- A thin steel strip seals the slot of a linear axis. This roller rides on the carriage and lifts the strip over it; 600 a year.
- Datum: the roller's axis, a fixed 3 mm axle.
- The strip, 50 mm wide and 0.15 mm thick, passes with its underside 4.5 mm above the axis.
- Two ball bearings, 3 × 7 × 3 mm, carry the roller, one flush with each end. A 4 mm sleeve on the axle keeps their inner rings apart.
- The carriage's pocket is 32 mm between its cheeks, with a 1 mm shim at each side. Its floor lies 5.5 mm below the axis.
- Load under 10 N, estimated. Carriage speed 1 m/s.
- Wear dust must be kept low, and no oil may reach the strip. 0 to 40 °C.

The strip's height above the axle sets the diameter at 9 mm. At 1 m/s the roller turns at 1,000/(π × 9) = 35 turns a second, about 2,100 rpm, so it runs on ball bearings rather than on the axle itself.

I turn it from acetal rod. Acetal is softer than the strip and does not scratch it, it needs no oil, and under 10 N a wall of 1 mm round the bearings is enough.

The length is 29.8 mm: the 32 mm pocket less two shims, with 0.2 mm of play.

Each end has a seat 6.94 mm wide and 3 mm deep. The 0.06 mm of interference holds the bearing's outer ring, so that the roller turns with it. Between the seats the bore is 5.5 mm. Its shoulder touches only the outer ring, and it clears the 4 mm sleeve by 0.75 mm all round. The outer edges are chamfered by 0.3 mm, so that no sharp rim marks the strip.

CAD program (CadQuery, mm):

```python
"""Lift roller."""

import cadquery as cq

PLASTIC_PRESS = 0.06
BEARINGS = {"683": (3, 7, 3)}
SHOULDERS = {"683": 5.5}  # the bore behind each outer ring
ROLLER_D = 9
LIFT_ROLLER_L = 29.8
ROLLER_CHAMFER = 0.3
BOTH = (-1, 1)

length = LIFT_ROLLER_L

_, seat, width = BEARINGS["683"]
piece = (
    cq.Workplane("XY")
    .circle(ROLLER_D / 2)
    .extrude(length / 2, both=True)
    .edges("%CIRCLE")
    .chamfer(ROLLER_CHAMFER)
    .cut(cq.Workplane("XY").circle(SHOULDERS["683"] / 2).extrude(length / 2, both=True))
)
for s in BOTH:
    pocket = (
        cq.Workplane("XY", origin=(0, 0, s * length / 2))
        .circle((seat - PLASTIC_PRESS) / 2)
        .extrude(-s * width)
    )
    piece = piece.cut(pocket)

result = piece
```
